Inside the wheel of a delivery robot, this part joins a motor's steel-backed magnet ring to the rotor sleeve and passes on up to 4 N·m at 800 rpm. The datum is the face of the sleeve's collar: beyond it the sleeve is 30.04 mm in diameter for 7.5 mm; on the other side the magnet ring, 143 mm outside and 14 mm long, begins 5 mm from the datum, and the fixed windings come within 2 mm of it. The wheel around it has a bore of 151 mm, and beyond the datum 6.5 mm is free, or 8.5 mm within 86 mm diameter. We need 400 a year.

The magnet ring brings its own steel, so the bell only has to hold it true and can be light: 6061-T6, turned so that both seats run concentric.

Its bore is 30 mm and presses onto the 30.04 mm sleeve against the collar. A boss of 44 mm diameter makes that seat 7.5 mm long, where the 4 mm web alone would guide it poorly.

The web starts at the datum plane and so clears the windings by 2 mm. The rim is 148 mm outside, which leaves 1.5 mm to the wheel's bore. Inside, a 143.06 mm seat takes the magnet ring with a thin film of retaining compound. The bore then steps in to 140 mm, and that shoulder sets the ring's position along the axis. About 2.5 mm of wall remains round the magnets.

The part in FreeCAD (millimetres):

```python
"""Rotor bell. The datum, the face of the sleeve's collar, lies at z = 8.5 (BELL_Z); beyond it is +z, and the magnets lie toward -z."""

import FreeCAD as App
import Part
from FreeCAD import Vector

STATOR_Z = -10.5
STATOR_L = 14
MAGNET_R = 71.5
BELL_Z = 8.5
SLEEVE_R = 15
SLEEVE_END = 16
BELL = [(MAGNET_R + 0.03, STATOR_Z), (74, STATOR_Z), (74, BELL_Z + 4), (22, BELL_Z + 4), (22, SLEEVE_END), (SLEEVE_R, SLEEVE_END), (SLEEVE_R, BELL_Z), (70, BELL_Z),
        (70, STATOR_Z + STATOR_L), (MAGNET_R + 0.03, STATOR_Z + STATOR_L)]


def broken(points, edge=0.5):
    """A half section with its outside corners chamfered."""
    out = []
    for a, b, c in zip(points[-1:] + points[:-1], points, points[1:] + points[:1]):
        u = Vector(a[0] - b[0], a[1] - b[1], 0).normalize()
        v = Vector(c[0] - b[0], c[1] - b[1], 0).normalize()
        out += [(b[0] + edge * w.x, b[1] + edge * w.y) for w in (u, v)] if v.cross(u).z > 0.99 else [b]
    return out


def half_section(points, edge=0.5):
    corners = [Vector(r, 0, z) for r, z in broken(points, edge)]
    return Part.Face(Part.makePolygon(corners + corners[:1]))


part = half_section(BELL).revolve(Vector(0, 0, 0), Vector(0, 0, 1), 360)

result = part
Part.show(result)
```
